A cast support carries one end of a tilting machine table, and its bearing must be brought to the height of the bearing at the other end. This piece fills the nominal 3 mm between the support's foot and the ground base, and is matched to each unit. Measured from the foot's inner edge and the centre line, the foot is 55 mm deep and reaches 90 mm to each side. Two M12 bolts pass at 12 mm, 77 mm to each side, and two 8 mm dowels at 40 mm, 45 mm to each side. The base face runs to 80 mm, and from 92 mm in front to 90 mm behind; beyond 80 mm the base lies 8 mm lower. A sheet cover continues past the foot to 94.5 mm, just short of a wall at 95 mm, with its lower edges 3.5 mm above the base face, 90 mm from the centre line, and chips should not get in below them. The support presses down with 2,620 N, under coolant. 300 are needed a year.

The thickness is the working size here, so the piece must be cheap to cut and easy to grind. I use mild steel S235, laser cut from thicker sheet, ground on both faces to the measured height, nominally 3.04 mm, and oiled.

One plate under the whole foot keeps both bolts on the same thickness; two loose shims could differ and twist the support. It measures 94.5 × 181 mm. That is 39.5 mm longer than the foot, so that it also forms a sill below the sheet cover, right to the cover's end, and leaves a slot of only about 0.5 mm above it. A plate of 79 mm, which ends on the base face, would stop 15.5 mm short of the cover's end, and chips could get in there on both sides. The last 14.5 mm stand out over the step in the base, where they carry nothing.

The bolt holes are 13.5 mm. The dowel holes are 9 mm for 8 mm dowels, because the dowels locate the support in the base and must not bear on the shim. It can then come out for regrinding without disturbing the reamed holes.

CAD program (FreeCAD, mm):

```python
"""Tail shim. The foot's inner edge is at x = 79, the centre line at y = 0 with the front toward -y, and the base face at z = 28."""

import FreeCAD as App
import Part
from FreeCAD import Vector

THICK = 3.04
CLEARANCE = {3: 3.4, 4: 4.5, 5: 5.5, 6: 6.6, 8: 9, 10: 11, 12: 13.5}

PAD_Z = 28
PAD_Y = (-92, 90)
SUPPORT_X = (104, 134)
FOOT_X = 79
SHIM_END = 173.5  # flush with the end of the sheet cover, 0.5 short of the wall
FOOT_BOLTS = [(91, y) for y in (-77, 77)]  # the support is set in line on a test bar, and the shim ground to suit
FOOT_DOWELS = [(sum(SUPPORT_X) / 2, y) for y in (-45, 45)]  # the support is then reamed with the base; the shim only clears the dowels

shim = Part.makeBox(
    SHIM_END - FOOT_X,
    PAD_Y[1] - (PAD_Y[0] + 1),
    THICK,
    Vector(FOOT_X, PAD_Y[0] + 1, PAD_Z),
)
holes = [Part.makeCylinder(CLEARANCE[12] / 2, THICK + 2, Vector(x, y, PAD_Z - 1)) for x, y in FOOT_BOLTS]
holes += [Part.makeCylinder(CLEARANCE[8] / 2, THICK + 2, Vector(x, y, PAD_Z - 1)) for x, y in FOOT_DOWELS]

result = shim.cut(holes)
Part.show(result)
```
